- Purpose: hold a rear motor of a quadcopter at (99.5, 157.5), measured from the body centre with x right and y to the tail. The left side needs the mirror image.
- Loads: 25 N upward at the motor, which has M3 threads on a 16 or 19 mm circle and a 7 mm shaft clip underneath.
- Clamping: two flat plates 6 mm apart grip the root. Their edge runs from x = 21.5 at y = 19 to x = 17.8 at y = 33.2, where the upper plate ends.
- Screws: M3 at (10, 10), (15.25, 15.25) and (15.25, 29). Only the last may be removed to change the arm.
- A key between the arms takes up bands along the x and y axes, with a half width of 5 mm at 8 mm out, flaring 18.5° a side.
- Bare wires lie along it. Mass limit 30 g; low cost counts.
- Quantity: 4,000 a year.

This is a long cantilever, so root width and thickness come first. The full section ends 148 mm from the motor, where it is 20 mm wide and 6 mm thick: 25 x 148 / (20 x 6² / 6) = 31 MPa. Phenolic laminate carries that about three times over, insulates the wires and costs little. The price is stiffness: at full thrust the motor rises about 12 mm. Going to 8 mm sheet would cut that to 5 mm but take a 24 g arm to 32 g.

Width falls toward the motor with the moment. The part is routed flat, grain along its length, and turned over for the other side.

The root's flanks follow the key, which stops the arm swivelling. A slot open toward the body centre straddles the two inner screws; the third has a round 3.2 mm hole in a lug. With that screw out, the arm pulls away along the diagonal. The motor pad has four 3.4 mm radial slots and a 7.8 mm centre hole.

The part in CadQuery (millimetres):

```python
"""Rear arm."""

from math import cos, hypot, radians, sin, tan
import cadquery as cq

ARM_T = 6
M3_CLEAR = 3.2
STACK_LARGE = 30.5
POST_X = 15.25
MIDDLE_POST_Y = 29
REAR_MOTOR, REAR_ANGLE, REAR_TWIST = (99.5, 157.5), 60, -5
SHAFT_HOLE = 7.8
BOLT_CIRCLES, BOLT_SLOT_W = (16, 19), 3.4  # M3 slots for the 16 x 16 and 19 x 19 motor patterns
PRONG_ANGLE, PRONG_W, PRONG_REACH, PRONG_DOME, PRONG_R, FORK_R = 45, 8.2, 18.5, 0.9, 2.4, 8
BAY, SHOULDER = (-1.1, 4.7, 5), (-6.3, 14.5, 2)  # corners on the pad: along, across, radius
REAR_NECKS = [(-17.7, 5.6), (-19.5, -4.1)]
NECK_R = 26
REAR_HEEL = 24.5
REAR_THROAT = (14.8, 35.3)
ROOT_R = 1.6
KEY_HUB = 8
KEY_NECK = 5
KEY_FLARE = 18.5
KEY_KNEE = 23.5
TINE_END, TINE_R = 10.5, 0.8  # the root is forked round the two inner screws
LUG = 4.2  # laminate beyond the third screw, from its axis
SMALL_R = 2


def slope(angle):
    return tan(radians(angle))


def turned(corners, angle, about=(0, 0)):
    """Corners (x, y, ...) measured from the point about, and turned by angle."""
    c, s = cos(radians(angle)), sin(radians(angle))
    moved = [(x - about[0], y - about[1], *rest) for x, y, *rest in corners]
    return [(x * c - y * s, x * s + y * c, *rest) for x, y, *rest in moved]


def flipped(corners):
    """The same corners on the other side of the x axis, in running order."""
    return [(x, -y, r) for x, y, r in reversed(corners)]


def outline(corners):
    """A sketch through corners (x, y, radius)."""
    points = [(x, y) for x, y, r in corners]
    face = cq.Sketch().polygon(points + points[:1])
    for x, y, r in corners:
        face = face.vertices(cq.NearestToPointSelector((x, y, 0))).fillet(r).reset()
    return face


def flank(along):
    """Half the width of the gap between two arm roots."""
    return KEY_NECK + (along - KEY_HUB) * slope(KEY_FLARE)


# The pad under the motor, whose axis is the origin
half_w, corner = PRONG_W / 2, PRONG_REACH - PRONG_DOME
prong = turned([(corner, -half_w, PRONG_R), (PRONG_REACH, 0, PRONG_W), (corner, half_w, PRONG_R)], PRONG_ANGLE)
cheek = prong + [BAY, SHOULDER]
pad = [
    (*REAR_NECKS[1], NECK_R),
    *flipped(cheek),
    (half_w / sin(radians(PRONG_ANGLE)), 0, FORK_R),
    *cheek,
    (*REAR_NECKS[0], NECK_R),
]

WEDGE = [(flank(TINE_END), TINE_END, TINE_R), (TINE_END, flank(TINE_END), TINE_R)]

lug = [(*REAR_THROAT, ROOT_R), (flank(KEY_KNEE), MIDDLE_POST_Y + LUG, SMALL_R), (flank(KEY_KNEE), KEY_KNEE, ROOT_R)]
root = [*lug, *WEDGE, (REAR_HEEL, flank(REAR_HEEL), ROOT_R)]

# The slot for the two inner screws runs along the diagonal of the stack
stud = STACK_LARGE / 2
mouth_at = (TINE_END + flank(TINE_END)) / 2
slot_middle, mouth, post = turned(
    [(stud / 2, stud / 2), (mouth_at, mouth_at), (POST_X, MIDDLE_POST_Y)], -REAR_ANGLE, REAR_MOTOR
)
mouth_point = cq.Vector(*mouth, ARM_T / 2)

result = (
    cq.Workplane("XY")
    .placeSketch(outline(turned(pad, REAR_TWIST) + turned(root, -REAR_ANGLE, REAR_MOTOR)))
    .extrude(ARM_T)
    .pushPoints([slot_middle])
    .slot2D(hypot(stud, stud) + M3_CLEAR, M3_CLEAR, 45 - REAR_ANGLE)
    .cutBlind(ARM_T)
    .edges("|Z")
    .sort(lambda e: (e.Center() - mouth_point).Length)[:2]
    .fillet(TINE_R)
    # motor bolts
    .polarArray(sum(BOLT_CIRCLES) / 4, PRONG_ANGLE + REAR_TWIST, 360, 4)
    .slot2D((BOLT_CIRCLES[1] - BOLT_CIRCLES[0]) / 2 + BOLT_SLOT_W, BOLT_SLOT_W)
    .cutBlind(ARM_T)
    # motor shaft
    .pushPoints([(0, 0)])
    .circle(SHAFT_HOLE / 2)
    .cutBlind(ARM_T)
    # the lug's screw
    .pushPoints([post])
    .circle(M3_CLEAR / 2)
    .cutBlind(ARM_T)
)
```
